A loose loading ramp travels upside down under a trolley, held by a guide on each side. Please design the guide, one piece that serves left and right; 400 a year.

Datum: the trolley's front edge, its centreline, and the underside of its base.

- The base offers three steel cross tubes, 40 wide, with middles at 20, 510 and 930 behind the front edge.
- The ramp weighs 5 kg and is 372 wide. It rests on the lower edges of its two 4 mm kerbs, 54 below the base, and slides in from the front.
- Each kerb has a tooth, 30 long and 8 deep, that points down and lies 110 to 140 behind the front edge. It must drop in and hold the ramp until someone lifts it.
- Swivelling casters sweep to within 194 of the centreline.

Expect wet floors, kicks and road grit.

An angle is enough: a ledge for the kerb and a wall beside it. It is laser-cut from 2 mm S235 and bent once. The wall is 56 high, so the ledge's upper face lies 54 below the base. Its outer face stands 190 from the centreline, 4 clear of the casters' sweep, and leaves the ramp 2 mm of play on each side.

The wall's top edge is 930 long and reaches all three cross tubes for welding. The guide is painted with the trolley after that, against the wet. The ledge is 24 wide and 830 long, and both ends taper over 50.

For the tooth a window is cut across the bend, 32 long, so that it has 1 mm at each end. It takes 12 of the ledge and 10 of the wall, and leaves a 12 mm strip of ledge. A second window at the other end makes the piece symmetrical, so one part fits both sides.

The part in CadQuery (millimetres):

```python
"""Ramp guide. An angle that is alike at both ends, so that it serves either side; x = 0 is its outer face, y = 0 its underside, and z = 0 its mid-length, 475 behind the trolley's front edge."""

import cadquery as cq

EDGE_BREAK = 0.25  # brushed on the cut edges that hands meet
CART_L = 950
BASE_Z = 190
SHEET = 2
RAMP_H = 40
RAMP_AT, RAMP_PLAY, RAMP_TOOTH, RAMP_TOOTH_Y = (20, 176), 2, (30, 8), 110
GUIDE_L, GUIDE_LEDGE, GUIDE_TAPER = CART_L - 20, 24, 50


def mirrored(half):
    return half + [(x, -y) for x, y in reversed(half)]


GUIDE_H = BASE_Z - RAMP_AT[1] + RAMP_H + SHEET
GUIDE_BEND = 2 * SHEET  # outside radius
GUIDE_SIDE = mirrored([(0, GUIDE_TAPER - GUIDE_L / 2), (2 * SHEET + 1, GUIDE_TAPER - GUIDE_L / 2), (GUIDE_H - 6, -GUIDE_L / 2), (GUIDE_H, -GUIDE_L / 2)])
GUIDE_WINDOW, GUIDE_WINDOW_L = (12, 10), RAMP_TOOTH[0] + RAMP_PLAY  # how far it runs from the bend's corner along the ledge and up the side
GUIDE_WINDOWS = CART_L - 2 * RAMP_TOOTH_Y - RAMP_TOOTH[0]  # between their middles


def is_cut_edge(edge):
    """True along both faces of the sheet, but not across its thickness or where the bend runs into the flats."""
    middle = edge.Center()
    beside_bend = abs(middle.x + GUIDE_BEND) < 0.01 or abs(middle.y - GUIDE_BEND) < 0.01
    return abs(edge.Length() - SHEET) > 0.01 and not beside_bend


side = cq.Workplane("YZ").polyline(GUIDE_SIDE).close().extrude(-GUIDE_LEDGE)

windows = (
    cq.Workplane("XZ")
    .center(-GUIDE_WINDOW[0] / 2, 0)
    .rarray(1, GUIDE_WINDOWS, 1, 2)
    .rect(GUIDE_WINDOW[0], GUIDE_WINDOW_L)
    .extrude(-GUIDE_WINDOW[1])
)

guide = (
    cq.Workplane("XY")
    .moveTo(-GUIDE_LEDGE, 0)
    .lineTo(-GUIDE_BEND, 0)
    .tangentArcPoint((0, GUIDE_BEND), relative=False)
    .lineTo(0, GUIDE_H)
    .lineTo(-SHEET, GUIDE_H)
    .lineTo(-SHEET, GUIDE_BEND)
    .tangentArcPoint((-GUIDE_BEND, SHEET), relative=False)
    .lineTo(-GUIDE_LEDGE, SHEET)
    .close()
    .extrude(GUIDE_L / 2, both=True)
    .intersect(side)
    .cut(windows)
    .edges()
    .filter(is_cut_edge)
    .chamfer(EDGE_BREAK)
)

result = guide
```
